Two side members link the front ends of a crane's parallel arms and carry its camera head. Measure from the upper front pivot, forward and up. Axles of 20 mm pass at (0, 0) and (0, -210), and 24 mm washers clamp the members onto them. A block 90 mm wide fits between the two members, from 90 to 146 mm forward and from -4 to 34 mm high. It has an M12 thread in each side at (126, 12), and the head must be levelled once by turning it about those bolts. The head and camera, about 22 kg in all, hang from an axis 169 mm forward. Below -30 mm, the panning head needs all the space forward of 50 mm.

Everything the member touches lies in one plane, so a flat plate does the job: 10 mm aluminium, laser-cut, with its holes drilled and reamed in a jig. The plate has no hand, so one drawing serves both sides.

The shape is an upside-down L. The limb joining the pivots is 74 mm wide and ends 43 mm forward, clear of the panning head. The nose is 42 mm deep, reaches 163 mm forward and stays above -15 mm. At its root the two plates share 22 × 9.81 × 0.126 = 27 N m. For one plate, 13,500/(10 × 42²/6) gives about 5 MPa, so the thickness serves stiffness and the length of the bores more than strength.

The pivot holes are reamed to 20 mm, because their spacing keeps the head level. The bolt hole is 13.5 mm for M12. With only one bolt on each side, the block can be turned level and then clamped.

The model, in build123d:

```python
"""Upright."""

from build123d import *

PIVOT_GAP = 210
LEAD_IN = 0.6
AXLE_D = 20
UPRIGHT_T = 10
UPRIGHT_BACK, UPRIGHT_FRONT, UPRIGHT_TOP, UPRIGHT_BOTTOM, UPRIGHT_NOSE, UPRIGHT_CHIN = -31, 43, 27, -237, 163, -15
PAN_BOLT = (126, 12)
CLEAR = {3: 3.4, 4: 4.5, 5: 5.5, 6: 6.6, 8: 9, 10: 11, 12: 13.5}
UP = (0, 0, 1)
DOWN = (0, 0, -1)
EAST = (1, 0, 0)
NORTH = (0, 1, 0)
UNDER = (Align.CENTER, Align.CENTER, Align.MAX)


def at(origin, z=UP, x=None):
    """A place, with the directions of its z and x."""
    if x is None:
        x = NORTH if abs(Vector(z).normalized().X) > 0.9 else Vector(EAST) - Vector(z).normalized() * Vector(z).normalized().X
    return Plane(origin, x_dir=x, z_dir=z).location


def on_face(z, points, way=UP):
    return [at((x, y, z), way) for x, y in points]


def drilled(d, depth, *places):
    """Holes that run against each place's z."""
    with Locations(*places):
        Cylinder(d / 2, depth, align=UNDER, mode=Mode.SUBTRACT)


def seat(d, depth, *places, edge=0.4):
    """Bores with a lead-in."""
    drilled(d, depth, *places)
    with Locations(*places):
        Cone(d / 2, d / 2 + edge, edge, align=UNDER, mode=Mode.SUBTRACT)


def eased(d, length, *places):
    """Through bores with a lead-in at each end."""
    seat(d, length, *places, edge=LEAD_IN)
    seat(d, length, *[place * at((0, 0, -length), DOWN) for place in places], edge=LEAD_IN)


with BuildPart() as upright:
    with BuildSketch() as outline:
        Polygon((UPRIGHT_BACK, UPRIGHT_BOTTOM), (UPRIGHT_FRONT, UPRIGHT_BOTTOM), (UPRIGHT_FRONT, UPRIGHT_CHIN), (UPRIGHT_NOSE, UPRIGHT_CHIN), (UPRIGHT_NOSE, UPRIGHT_TOP), (UPRIGHT_BACK, UPRIGHT_TOP), align=None)
        corners = outline.vertices()
        fillet([corner for corner in corners if (corner.X, corner.Y) != (UPRIGHT_BACK, UPRIGHT_TOP)], 5)
        fillet(outline.vertices().sort_by_distance((UPRIGHT_BACK, UPRIGHT_TOP))[0], 24)
    extrude(amount=UPRIGHT_T)
    eased(AXLE_D, UPRIGHT_T, *on_face(UPRIGHT_T, [(0, 0), (0, -PIVOT_GAP)]))
    drilled(CLEAR[12], UPRIGHT_T, at((*PAN_BOLT, UPRIGHT_T)))  # the head is levelled about this bolt

result = upright.part
```
